On top of a robot's elbow, a wire feeder weighing up to 120 N is carried at a slope of 18°, rising towards the torch, and swings with the arm into every position. The elbow offers a flat pad with four M8 threads, 30 mm apart lengthwise and 80 mm across. From the forward pair, the feeder's two rows of fixing points lie 90 and 240 mm further forward and 22 and 71 mm above the pad; each row has two points 50 mm apart, and their middle is 47 mm to the right of the pad's, looking forward. Insulating bushes 8.8 mm in diameter sit at these points, under an insulating sheet. The production is 150 robots a year.

One bent plate can do it: a flat foot on the pad, and a sloping seat 18° to it. Welding two plates would add a joint close to where the bending is greatest.

With the arm upside down, the feeder hangs from the screws. Its weight acts about 165 mm from the forward pair, so the plate sees 120 × 0.165 = 20 N m. It sees most with the torch end some 40° up from there: the feeder's centre is also about 140 mm off the pad, so the lever grows to 216 mm, and the moment to 120 × 0.216 = 26 N m. At that row, 146 mm of width less two 9 mm holes, in 6.35 mm plate, gives 860 mm³ and 30 MPa. That leaves a good margin for jerks.

The width comes from the sideways offset. The plate covers both hole patterns with 16 to 18 mm from the outermost holes to its side edges. The bend has an 8 mm inner radius, more than the plate's thickness, so S235 folds without cracking.

The seat's four holes are 9 mm and take the bushes, so none of the feeder's screws touches the plate. It is laser-cut, folded and painted, with its edges broken by 0.3 mm.

The part in build123d (millimetres):

```python
"""Feeder bracket. Forward is -X. The pad's face is at z = 62, its forward threads are at x = 80 and its middle is at y = -22; the feeder lies off to +Y."""

import math
from collections import namedtuple
from build123d import *

EDGE_BREAK = 0.3  # on the cut edges of pieces that are too large to tumble
PLATE = 6.35
INSULATOR = 5
CLEAR = {3: 3.4, 4: 4.5, 5: 5.5, 6: 6.6, 8: 9, 10: 11, 12: 13.5, 14: 15.5, 16: 18}
ELBOW_BACK = 125
ELBOW_TOP = 62
FEEDER_AT, FEEDER_TILT, FEEDER_DEEP = (-69, -30, 214), 18, 100  # the feeder's own origin, from which its screws are measured; degrees to the pad; down to its foot
WAYS = {"+X": (1, 0, 0), "-X": (-1, 0, 0), "+Y": (0, 1, 0), "-Y": (0, -1, 0), "+Z": (0, 0, 1), "-Z": (0, 0, -1)}
CUT = Mode.SUBTRACT
ON_BASE = (Align.CENTER, Align.CENTER, Align.MIN)


def polar(r, angle, centre=(0, 0)):
    return centre[0] + r * math.cos(math.radians(angle)), centre[1] + r * math.sin(math.radians(angle))


def corners(wide, high, centre=(0, 0)):
    return [(centre[0] + a * wide / 2, centre[1] + b * high / 2) for a, b in ((1, -1), (1, 1), (-1, 1), (-1, -1))]


def spot(way, level, p=(0, 0)):
    """The point p of the plane square to way: p is (y, z), (x, z) or (x, y)."""
    return Vector({"X": (level, p[0], p[1]), "Y": (p[0], level, p[1]), "Z": (p[0], p[1], level)}[way[1]])


def seat(way, level, p=(0, 0)):
    """The place of a piece whose z axis points along way."""
    return Plane(spot(way, level, p), x_dir=(0, 1, 0) if way[1] == "X" else (1, 0, 0), z_dir=WAYS[way]).location


def facing(way, edges):
    face = Face(Wire(edges))
    return face if face.normal_at().dot(Vector(WAYS[way])) > 0 else Face(Wire([e.reversed() for e in edges[::-1]]))


def figure(way, level, points):
    """The face inside a polygon; a third number rounds that corner."""
    edges, ends = [], []
    for k, p in enumerate(points):
        here = spot(way, level, p)
        back, on = ((spot(way, level, q) - here).normalized() for q in (points[k - 1], points[(k + 1) % len(points)]))
        r, half = p[2] if len(p) > 2 else 0, math.radians(back.get_angle(on)) / 2
        ends.append((here + back * (r / math.tan(half)), here + (back + on).normalized() * (r / math.sin(half) - r) if r else None, here + on * (r / math.tan(half))))
    for k, (first, middle, last) in enumerate(ends):
        edges.append(Edge.make_line(ends[k - 1][2], first))
        if middle is not None:
            edges.append(Edge.make_three_point_arc(first, middle, last))
    return facing(way, edges)


def pad(face, height, draft=0, edge=0, mode=Mode.ADD):
    """Extrudes a face along its normal, with draft, and rounds the far edge."""
    with BuildPart(mode=Mode.PRIVATE) as feature:
        extrude(face, height, taper=draft)
        if edge:
            fillet(feature.faces().sort_by(Axis((0, 0, 0), face.normal_at()))[-1].edges(), edge)
    add(feature.part, mode=mode)


def rods(way, level, points, d, height, draft=0, mode=Mode.ADD):
    """Round bosses or holes on a plane."""
    with Locations(*(seat(way, level, p) for p in points)):
        if draft:
            Cone(d / 2, d / 2 - height * math.tan(math.radians(draft)), height, align=ON_BASE, mode=mode)
        else:
            Cylinder(d / 2, height, align=ON_BASE, mode=mode)


Fold = namedtuple("Fold", "path thick radius")  # the sheet's middle line (x, z); the inner radius of its bends


def folded(fold, y0, y1):
    """Sheet that is bent along y."""
    path = [Vector(x, z) for x, z in fold.path]
    ways = [(b - a).normalized() for a, b in zip(path, path[1:])]
    sides = {1: [], -1: []}
    for k, p in enumerate(path):
        before, after = ways[max(k - 1, 0)], ways[min(k, len(ways) - 1)]
        across = Vector(-before.Y - after.Y, before.X + after.X) / (1 + before.dot(after))
        turn = before.cross(after).Z
        for side, line in sides.items():
            q = p + across * (side * fold.thick / 2)
            line.append((q.X, q.Y, 0 if abs(turn) < 1e-9 else fold.radius + fold.thick * (turn * side < 0)))
    pad(figure("+Y", y0, sides[1] + sides[-1][::-1]), y1 - y0)


def break_edges(body, thick, size):
    """Chamfers the edges between a sheet's or tube's skin and its cut faces; size 0 leaves it as cut."""
    cut = [face for face in body.faces() if 2 * face.area < 1.01 * thick * sum(edge.length for edge in face.edges())]
    rims = {edge for face in cut for edge in face.edges()}
    if size:
        chamfer([edge for face in body.faces() if face not in cut for edge in face.edges() if edge in rims], size)


FEEDER_ON_ELBOW = Pos(FEEDER_AT) * Rot(0, FEEDER_TILT, 0)
FEEDER_PAD = corners(30, 80, (95, -22))
FEEDER_SEAT = (FEEDER_ON_ELBOW * Pos(0, 0, -FEEDER_DEEP - INSULATOR - PLATE / 2)).position
FEEDER_KNEE = (FEEDER_SEAT.X + (FEEDER_SEAT.Z - ELBOW_TOP - PLATE / 2) / math.tan(math.radians(FEEDER_TILT)), ELBOW_TOP + PLATE / 2)
FEEDER_BRACKET = Fold([(ELBOW_BACK, FEEDER_KNEE[1]), FEEDER_KNEE, polar(225, 180 - FEEDER_TILT, FEEDER_KNEE)], PLATE, 8)
FEEDER_SCREWS = [(x, y) for x in (-62, 96) for y in (30, 80)]
edge = EDGE_BREAK

with BuildPart() as part:
    folded(FEEDER_BRACKET, -78, 68)
    break_edges(part, PLATE, edge)
    rods("+Z", ELBOW_TOP, FEEDER_PAD, CLEAR[8], PLATE, mode=CUT)
    with Locations(*(FEEDER_ON_ELBOW * Pos(x, y, -FEEDER_DEEP) for x, y in FEEDER_SCREWS)):
        Cylinder(CLEAR[8] / 2, 30, mode=CUT)  # for the insulating bushes

result = part.part
```
